Inside a robot's helmet, one piece carries both the helmet and a camera on top of the neck. Two a year.

Datum: centre of the neck's top face; x across, y back, z up.

- That face belongs to a block, 46 x 46 mm, with four M4 screws coming up on a 24 mm circle at 0° and each 90°. They stand 6 mm out of it.
- The helmet comes down from above. Its four 12 mm feet are at x ±45, y ±42, with M4 threads, and are screwed from below.
- The camera is a 30 mm cube that looks forward, centred at (0, −72). It hangs below the piece by M3 threads at x ±10.
- The helmet's inside leaves x ±115 and y −140 to 120 at this height.
- Helmet about 1 kg, camera 55 g, nodding at 60°/s.

All three neighbours meet the piece on its upper or lower face, so a flat plate does the job: 6061-T6, cut by laser, with threads and small holes made in a jig.

The load is small, since a quarter of the helmet is under 3 N at each corner. The threads set the thickness: 5 mm gives the neck's M4 screws more than one diameter, and their tips end 1 mm above it.

The outline follows the fixings. The main part is 108 mm wide and runs back to y 51, which leaves 9 mm beyond the helmet's screws. In front it tapers to a 40 mm nose at y −82, over the camera. The corners are rounded by 6 to 10 mm, and the whole plate stays well clear of the helmet's wall. Helmet and camera have clearance holes of 4.5 and 3.4 mm.

The model, in CadQuery:

```python
"""Head deck. The neck's top face, where the plate's underside lies, is at z = 100 here; x and y are as in the brief."""

import cadquery as cq

CLEAR = {2: 2.4, 2.5: 2.9, 3: 3.4, 4: 4.5, 5: 5.5, 6: 6.6, 8: 9}

SPINDLE_CIRCLE = 24
HEAD_DECK_Z, HEAD_DECK_T = 100, 5
HELMET_SCREWS = [(x, y) for x in (45, -45) for y in (42, -42)]
CAMERA_SCREWS = [(10, -72), (-10, -72)]


def make_head_deck():
    deck = (
        cq.Workplane("XY", origin=(0, 0, HEAD_DECK_Z))
        .polyline([(-20, -82), (20, -82), (54, -48), (54, 51), (-54, 51), (-54, -48)])
        .close()
        .extrude(HEAD_DECK_T)
    )
    deck = deck.edges("|Z and (not (<Y or >Y))").fillet(10)
    deck = deck.edges("|Z and <Y").fillet(6)
    deck = deck.edges("|Z and >Y").fillet(9)
    return (
        deck.faces(">Z")
        .workplane(origin=(0, 0, 0))
        .polarArray(SPINDLE_CIRCLE / 2, 0, 360, 4)
        .hole(4)
        .pushPoints(HELMET_SCREWS)
        .hole(CLEAR[4])
        .pushPoints(CAMERA_SCREWS)
        .hole(CLEAR[3])
    )


result = make_head_deck()
```
